A servo motor's holding brake needs a carrier that takes up to 85 N m from its friction ring to the shaft while floating 0.1 mm along it. The hub on the shaft has 34 involute teeth of module 2 and 20° pressure angle, 72 mm over the tips and 63 mm at the root. The friction compound will be pressed hot round the carrier's rim as a ring from 104 to 131 mm in diameter and 6.5 mm thick overall, and it must not rely on adhesion alone. The disc has to slip onto the hub by hand during assembly. Make 3,000 a year for a dry space near 100 °C.

Everything here is a flat outline, so the disc is laser cut, teeth included, from 3.04 mm C45, then tumbled and blackened. That leaves 1.73 mm of friction compound on each face.

The inner teeth have 0.2 mm of play on each flank, 0.4 mm over the hub's tips and 0.9 mm at its root. The disc therefore floats freely and finds the hub by hand, at the cost of about 0.7° of backlash. 85 N m at the 34 mm pitch radius is 2500 N. If only a quarter of the teeth touch, over 3.6 mm of depth, they see about 27 MPa.

The rim is 126 mm in diameter, so the compound wraps round it by 2.5 mm. Twelve 5 mm holes on a 57 mm radius lie wholly under the ring. Compound flows through them, ties both faces together and carries torque by shape.

The part in FreeCAD (millimetres):

```python
"""Brake disc."""

import math
import FreeCAD as App
import Part
from FreeCAD import Vector

DISC_D, DISC_T, DISC_HOLES, DISC_HOLE_D = 126, 3.04, (57, 12, 0), 5
SPLINE_MODULE, SPLINE_TEETH, SPLINE_PLAY = 2, 34, 0.2


def polar(radius, angle):
    return Vector(radius * math.cos(math.radians(angle)), radius * math.sin(math.radians(angle)), 0)


def spline_outline(root, tip, play):
    """Involute teeth of 20 degrees, one of them on X; play thickens each flank."""
    pitch_r, step = SPLINE_MODULE * SPLINE_TEETH / 2, 360 / SPLINE_TEETH
    base_r = pitch_r * math.cos(math.radians(20))

    def half_angle(r):
        involute = [math.tan(a) - a for a in (math.radians(20), math.acos(min(base_r / r, 1)))]
        return step / 4 + math.degrees(involute[0] - involute[1] + play / r)

    radii = (root, (root + tip) / 2, tip)
    edges = []
    for k in range(SPLINE_TEETH):
        rising, falling = ([polar(r, k * step + side * half_angle(r)) for r in radii] for side in (-1, 1))
        edges.append(Part.Arc(*rising).toShape())
        edges.append(Part.LineSegment(rising[-1], falling[-1]).toShape())
        edges.append(Part.Arc(*falling[::-1]).toShape())
        edges.append(Part.LineSegment(falling[0], polar(root, (k + 1) * step - half_angle(root))).toShape())
    return Part.Face(Part.Wire(edges))


SPLINE_TIP = SPLINE_MODULE * (SPLINE_TEETH + 2) / 2

disc = Part.makeCylinder(DISC_D / 2, DISC_T)
spline = spline_outline(SPLINE_TIP - 1.8 * SPLINE_MODULE, SPLINE_TIP + 0.4, SPLINE_PLAY)
disc = disc.cut(spline.extrude(Vector(0, 0, DISC_T)))

hole_r, hole_count, hole_start = DISC_HOLES
for i in range(hole_count):
    center = polar(hole_r, hole_start + i * 360 / hole_count)
    disc = disc.cut(Part.makeCylinder(DISC_HOLE_D / 2, DISC_T, center))

result = disc
Part.show(result)
```
